We need the rear cover of a hollow servo joint. It shuts in the encoders, brings in two leads and guides the tail of a tube that turns at up to 38 rpm. Dimensions are in millimetres, with z from the cover's outer face and angles from +x.

It meets the brake seat at z 24.5. The seat is 118 outside and has a 98 pilot reaching back to z 21.5. Six M3 screws reach threads beyond it on a 110 circle, at 30° + n60°, and a 3 mm dowel stands out 3 at 60°.

The tube is 30 across and ends at z 0.8. Round it go a seal of 37 x 4 from z 1.2 and a bearing of 37 x 4 from z 5.8, whose outer ring floats.

Two M16 x 1.5 glands, thread 6 long, point outward at z 11, at 245° and 295°. Each seats with a hexagon 18 across flats; its hexagons of 20, turned to 21.8 over their corners, start 13 out from the cover. From z 3 on, radii 22 to 48.5 stay free for electronics. IP65, 600 a year.

A cup turned from 6061-T6 suits this: the pilot bore, and the single 37 mm bore that takes both seal and tail bearing, are round and must share an axis. At this volume a casting die wouldn't pay.

The floor is 2.5 thick. A boss 43 across rises to z 9.6 round the bearing, and the rest is left open for the electronics. The wall is 10 thick, because it must take the cover screws and still leave thread for the glands. Each gland gets a milled flat 55.5 from the axis, so its sealing ring lies on a plane. There the wall is 6.5, about four turns of thread.

The flats are 40 wide, and between them just enough rim is left for the screw at 270°. Notches 3.2 deep take the screw heads, so nothing stands out at the rear. A rebate inside the rim holds an O-ring against the seat.

The part in OpenSCAD (millimetres):

```openscad
// Rear cover.

$fn = 96;

EPS = 0.01;
EDGE = 0.3;
LEAD = 0.4;
M3_CLEAR = 3.4;
M3_SINK = 6;
M3_SINK_DEPTH = 3.2;
DOWEL_CLEAR = 3.2;
GROOVE_W = 2;
GROOVE_DEPTH = 1.15;
BODY_D = 118;
COVER_TOP = 24.5;
REAR_PCD = 110;
COVER_SCREW_COUNT = 6;
COVER_SCREW_FIRST = 30;
REAR_DOWEL_ANGLE = 60;  // clocks the seat and the cover
SIGNAL_ANGLE = 245;
POWER_ANGLE = 295;
GLAND_Z = 11;
FLAT_R = 55.5;
FLAT_TOP = 21.5;
GLAND_THREAD = 16;
GLAND_REACH = 6;
COVER_BORE = 98;
TUBE_D = 30;
TAIL_D = 37;
COVER_FLOOR = 2.5;
REAR_SEAL_Z = 1.2;
COVER_BOSS_D = 43;
COVER_BOSS_TOP = 9.6;
COVER_DOWEL_DEPTH = 5;

module polar(radius, angle) {
    rotate(angle) translate([radius, 0, 0]) children();
}

module bolt_circle(diameter, count, first = 0) {
    for (k = [0 : count - 1])
        polar(diameter / 2, first + 360 * k / count) children();
}

module half_section() {
    body_r = BODY_D / 2;
    bore_r = COVER_BORE / 2;
    boss_r = COVER_BOSS_D / 2;
    tail_r = TAIL_D / 2;
    tube_r = TUBE_D / 2 + 1;
    polygon([
        // outside
        [body_r - LEAD, 0],
        [body_r, LEAD],
        [body_r, COVER_TOP - LEAD],
        [body_r - LEAD, COVER_TOP],
        // groove and bore
        [bore_r + GROOVE_W, COVER_TOP],
        [bore_r + GROOVE_W, COVER_TOP - GROOVE_DEPTH],
        [bore_r, COVER_TOP - GROOVE_DEPTH],
        [bore_r, COVER_FLOOR],
        // boss
        [boss_r, COVER_FLOOR],
        [boss_r, COVER_BOSS_TOP],
        // one bore for seal and tail bearing
        [tail_r + LEAD, COVER_BOSS_TOP],
        [tail_r, COVER_BOSS_TOP - LEAD],
        [tail_r, REAR_SEAL_Z],
        [tube_r, REAR_SEAL_Z],
        [tube_r, EDGE],
        [tube_r + EDGE, 0]
    ]);
}

module slot(spacing, width) {
    hull()
        for (x = [-spacing / 2, spacing / 2])
            translate([x, 0]) circle(d = width);
}

difference() {
    rotate_extrude($fn = 360) half_section();

    for (angle = [SIGNAL_ANGLE, POWER_ANGLE]) {
        // flats for the glands
        polar(FLAT_R, angle)
            translate([0, -BODY_D / 4, -EPS])
                cube([BODY_D / 2 - FLAT_R + 1, BODY_D / 2, FLAT_TOP + EPS]);

        // glands
        polar(FLAT_R - 2 * GLAND_REACH, angle)
            translate([0, 0, GLAND_Z])
                rotate([0, 90, 0])
                    cylinder(h = 2 * GLAND_REACH + EPS, d = GLAND_THREAD);
    }

    // notches for the screws' heads
    bolt_circle(REAR_PCD + M3_SINK, COVER_SCREW_COUNT, COVER_SCREW_FIRST)
        translate([0, 0, -EPS])
            linear_extrude(M3_SINK_DEPTH + EPS) slot(M3_SINK, M3_SINK);

    // screws
    bolt_circle(REAR_PCD, COVER_SCREW_COUNT, COVER_SCREW_FIRST)
        translate([0, 0, -EPS])
            cylinder(h = COVER_TOP + 2 * EPS, d = M3_CLEAR);

    // dowel
    polar(REAR_PCD / 2, REAR_DOWEL_ANGLE)
        translate([0, 0, COVER_TOP - COVER_DOWEL_DEPTH])
            cylinder(h = COVER_DOWEL_DEPTH + EPS, d = DOWEL_CLEAR);
}
```
